It hides two live terminal screws and slides outward by hand, under 15 N, to bare them. It must stay in place shut and open, and survive a 50 N pull. Sizes in mm, inboard from the case's end face, down from the shutter's top, and sideways from the seam.

- Screw heads: 8 across, 8.5 inboard, ±11 sideways, tops 4.4 down.
- Case opening: 16.1 inboard, 37.4 wide, 4.3 deep, but 7.4 deep in its outermost 2.1 and, 3.8 wide, all along its middle. Inboard of the opening, the underside of the case's deck is 2 down.
- Side grooves: 1.9 high, centred 3.15 down, floors at ±20.3, ending 29.3 inboard; dimples 0.5 deep at 27.8 and 14.8.
- Inner wall: face 16.4 inboard, with a notch 3.8 wide down to 7.4.
- Sealing cover, when on: an end wall 10 inboard above the top, and a bolt 27 to 29 inboard, 4 to 8 sideways. Both must block the slide.

The finger needs grip, and the colour must be seen. 40,000 a year.

The piece needs a hood, springs and stops in one, so it is injection moulded in flame-retardant polycarbonate, coloured orange.

The hood is 16 x 37 mm with 1.5 mm walls. Its outer skirt is 7 mm deep and plain. Ribs on it would face the way the shutter opens, so they would give the finger no hold to open it, and they would lie across the mould's draw, which would cost a side core. A runner on each side extends 13.1 mm past the hood. Its pip stands 11.8 mm from the root and must flex 0.5 mm to leave a dimple: 1.5 x 2 x 0.5 / 11.8² = 1.1% strain, which polycarbonate bears repeatedly. With a modulus of 2400 MPa and a second moment of 1.5 x 2³ / 12 = 1 mm⁴, this takes 3 x 2400 x 1 x 0.5 / 11.8³ = 2.2 N at each pip. At a friction of 0.5, polycarbonate on polycarbonate, flanks of 50° on the pips would turn that into 2 x 2.2 x (0.5 + 1.19) / (1 - 0.5 x 1.19) = 18 N to slide the shutter, 3 N over the limit. The flanks are therefore at 40°, which takes 2 x 2.2 x (0.5 + 0.84) / (1 - 0.5 x 0.84) = 10 N.

When open, the hood has moved 13 mm out of its bay, so a 3 mm tongue reaching 34 mm inboard carries it. It runs through the notch between the two screws. A crossbar on it, 15 mm wide, meets the inner wall after 13 mm and takes the pull. When shut, the same bar stands 0.4 mm from the cover's bolt. A ridge 1.2 mm high on top stands 0.4 mm inside the cover's end wall. With the cover off, the finger pushes the shutter open by this ridge.

CAD program (CadQuery, mm):

```python
"""Shutter. The origin is the middle of its outer top edge; it opens toward +x."""

from math import radians, tan
import cadquery as cq

DEPTH = 45
HEAD_W = 94
WALL = 2.2
DRAFT = 0.5
PLAY = 0.2
FACE = DEPTH / 2
FLOOR = FACE - WALL
POCKET_X = 30.5
SHUTTER_L, SHUTTER_W, SHUTTER_H, SHUTTER_T, SHUTTER_R = 16, 37, 7, 1.5, 1
RIDGE_W, RIDGE_H = 1.5, 1.2
STROKE = 13
RUNNER_W, RUNNER_T, RUNNER_DOWN = 2, 1.5, 2.4
TONGUE_L, TONGUE_W, STOP_W, STOP_T = 34, 3, 15, 3
PIP_X, PIP_W, PIP_H, PIP_FLANK = 19.2, 2.2, 0.7, 40
RUNNER_Y = FLOOR - PLAY
RUNNER_L = HEAD_W / 2 - PIP_X + PIP_W / 2 + PLAY
STOP_X = POCKET_X + (FLOOR - STOP_W / 2) * tan(radians(DRAFT)) - STROKE
COVER_L = 77
COVER_T = 1.5
COVER_DRAFT = 2


def drafted(x_min, x_max, width, start, end, angle=DRAFT):
    """A rectangle extruded from one depth to another, narrowing by the draft on its way."""
    return (
        cq.Workplane("XY", origin=(0, 0, start))
        .moveTo((x_min + x_max) / 2, 0)
        .rect(x_max - x_min, width)
        .extrude(end - start, taper=angle)
    )


def shutter_hollow():
    return drafted(
        -SHUTTER_T - SHUTTER_L, -SHUTTER_T, SHUTTER_W - 2 * SHUTTER_T, -SHUTTER_H, -SHUTTER_T, 2 * DRAFT
    )


under = -RUNNER_DOWN - RUNNER_T
side = (
    cq.Workplane("XZ")
    .moveTo(-SHUTTER_L, 0)
    .lineTo(-SHUTTER_R, 0)
    .tangentArcPoint((0, -SHUTTER_R), relative=False)
)
shutter = (
    side.lineTo(0, -SHUTTER_H)
    .lineTo(-SHUTTER_T - PLAY, -SHUTTER_H)
    .lineTo(-SHUTTER_T - PLAY, under)
    .lineTo(-SHUTTER_L, under)
    .close()
    .extrude(SHUTTER_W / 2, both=True)
    .cut(shutter_hollow())
)

# Springy runners, each with a detent pip
pip_x = PIP_X - HEAD_W / 2
pip_top = PIP_W / 2 - PIP_H / tan(radians(PIP_FLANK))
runner = (
    cq.Workplane("XY", origin=(0, 0, under))
    .polyline(
        [
            (0, RUNNER_Y - RUNNER_W),
            (0, RUNNER_Y),
            (pip_x + PIP_W / 2, RUNNER_Y),
            (pip_x + pip_top, RUNNER_Y + PIP_H),
            (pip_x - pip_top, RUNNER_Y + PIP_H),
            (pip_x - PIP_W / 2, RUNNER_Y),
            (-RUNNER_L, RUNNER_Y),
            (-RUNNER_L, RUNNER_Y - RUNNER_W),
        ]
    )
    .close()
    .extrude(RUNNER_T)
)
shutter = shutter.union(runner).union(runner.mirror("XZ"))

# A deep tongue under the deck carries the open shutter, and its crossbar stops at the inner wall or the cover's bolt
stop_x = STOP_X - HEAD_W / 2
tongue = drafted(-TONGUE_L, -SHUTTER_T / 2, TONGUE_W, -SHUTTER_T, -SHUTTER_H).union(
    drafted(stop_x - STOP_T, stop_x, STOP_W, -SHUTTER_T, -SHUTTER_H)
)
clearance = (
    cq.Workplane("XY")
    .moveTo(-SHUTTER_L - TONGUE_L / 2, 0)
    .rect(TONGUE_L, 2 * STOP_W)
    .extrude(-RUNNER_DOWN)
)
shutter = shutter.union(tongue).cut(clearance)

# The cover's end wall locks the shutter by this ridge, and the finger pushes it open by the same
ridge_x = (COVER_L - HEAD_W) / 2 - COVER_T - 2 * PLAY
ridge = drafted(ridge_x - RIDGE_W, ridge_x, SHUTTER_W - 2 * SHUTTER_T, 0, RIDGE_H, COVER_DRAFT)

result = shutter.union(ridge)
```
